A gear pair beside the patient's hip needs a cover on the side toward the leg. Datum is the large gear's axis and the face of the mounting plate behind it; x is forward, z up. The large gear is 115.5 mm over its teeth, the small one 33 mm, at x 17.2, z -69.1. Their teeth end 23 and 24 mm from the plate. A turning boss on the large gear, 80 mm in diameter, reaches 26.5 mm; the small gear's shaft end, 21 mm across with its clip, reaches 27 mm. A drive link sweeps past at 32 mm, and a lug on the thigh at 28 mm. A 1 mm band round the gears, 1.5 mm clear of the teeth and open for 28° to each side of the large gear's top, ends at 25 mm and joins the cover. M4 pillars, 25 mm high, stand at x 53, z -83 and -56. It slides in under nuts at z 59. Fingers must find no gap or pinching edge. 600 a year.

The space between gears and link is narrow, so the cover is one flat sheet of 1.5 mm DC01, laser-cut. It lies from 25 to 26.5 mm off the plate. That puts its outer face flush with the turning boss, so anything carried round on the boss meets no raised edge. The hole for the boss is 83 mm, a gap of 1.5 mm all round. The small shaft's end passes through a 26 mm hole. The thigh's lug passes 1.5 mm off the sheet. If the sheet ended at the gears, the lug would swing 5 mm in over its lower rear edge, which could pinch a finger. That edge couldn't be cut back, as the gear's teeth lie under the lug too, and a sign alone would leave it there. So the sheet goes on under the lug, back to x -115 and down to z -102, with a hollow of 50 mm radius about the thigh's axis at x -110, z -16, where a hub flange 98 mm across goes in. The tip of the lug's nose stays over the sheet through its whole swing and closes on no edge. With the thigh back, the lug's lower side hangs up to 9 mm below the sheet, but it faces down there and pushes a finger away from the edge. The end of the lug's pin passes 1 mm off. As the sheet reaches 168 mm back from its screws, it must be flat within 0.5 mm once the band is welded on. It hides one of the mounting plate's own screws, at x -59, z -83, which is tightened first. The drive must also carry a sign to switch off the power before a hand reaches in.

The outline follows the large gear at a radius of 60.25 mm, which brings it to the outside of the band, to which it is welded. Below, it passes the small gear's band and ends in a straight edge at z -102. At the lower front it runs out into a corner that holds the two pillar screws in 4.5 mm holes. A full circle would reach 60.25 mm up and strike the nuts at 59 on its way in, so the top is cut straight. The large gear's teeth reach 57.75 mm, so a cut at 57.25 mm would leave them 0.5 mm bare where the band is open, and a finger could find them. The top is therefore straight at 58.5 mm from x -30 to 30, which is 0.75 mm above the teeth and 0.5 mm under the nuts, and reaches past both ends of the band.

The part in build123d (millimetres):

```python
"""Guard wall. It covers both gears on the side toward the leg, and goes on under the thigh's lug. The large gear's axis is at x 94, z 961; y 0 is the middle of the sheet, 25.75 from the mounting plate."""

import math
from build123d import *

THROUGH = 2000  # length of a cut that goes right through
CLEARANCE = {3: 3.4, 4: 4.5, 5: 5.5, 6: 6.6, 8: 9, 10: 11}  # ISO 273, medium
HIP, CRANK = (-16, 945), (94, 961)  # the axes of the thigh and of the large gear
MODULE = 1.5
WHEEL_TEETH = 75
PINION_TEETH = 20
PINION_BEARING = -76
GUARD_T = 1.5
GUARD_SCREWS = [(147, 878), (147, 905)]
RIM_T = 1
RIM_GAP = 1.5
WHEEL_BOSS = (80, 3.5)  # it fills the guard's hole flush, so that the crank pin passes no fixed edge
GUARD_HOLES = (WHEEL_BOSS[0] + 3, 26)  # round that boss and the pinion's circlip
GUARD_TOP = (60, 58.5)  # its straight top's width, and height over the large gear's axis: above the teeth and under the clinch nuts
LUG_COVER = (115, 102)  # back and down from that axis, so that the thigh's lug closes on no edge
HUB_HOLLOW = 50  # radius about the thigh's axis; the hub's flange, 98 across, goes in there


def polar(length, angle, start=(0, 0)):
    return (start[0] + length * math.cos(math.radians(angle)), start[1] + length * math.sin(math.radians(angle)))


PINION = polar(MODULE * (WHEEL_TEETH + PINION_TEETH) / 2, PINION_BEARING, CRANK)


def holes(plane, d, points, length=THROUGH):
    """Holes square to a plane, reaching length / 2 to each side of it."""
    with Locations(plane), Locations(*points):
        Cylinder(d / 2, length, mode=Mode.SUBTRACT)


wheel = MODULE * (WHEEL_TEETH + 2) / 2 + RIM_GAP + RIM_T  # to the outside of the rim
front, rear, low = CRANK[0] + wheel, CRANK[0] - LUG_COVER[0], CRANK[1] - LUG_COVER[1]
with BuildPart() as wall:
    with BuildSketch(Plane.XZ) as outline:
        Polygon((rear, HIP[1]), (rear, low), (front, low), (front, CRANK[1]), align=None)
        fillet(outline.vertices().group_by(Axis.Y)[0], 6)
        with Locations(CRANK):
            Circle(wheel)
            Rectangle(GUARD_TOP[0], wheel + 5, align=(Align.CENTER, Align.MIN))  # with stock for the cut at the top
        with Locations(HIP):
            Circle(HUB_HOLLOW, mode=Mode.SUBTRACT)
    extrude(amount=GUARD_T / 2, both=True)
    split(bisect_by=Plane.XY.offset(CRANK[1] + GUARD_TOP[1]), keep=Keep.BOTTOM)  # it passes under the clinch nuts
    for d, centre in zip(GUARD_HOLES, (CRANK, PINION)):
        holes(Plane.XZ, d, [centre])
    holes(Plane.XZ, CLEARANCE[4], GUARD_SCREWS)

result = wall.part
```
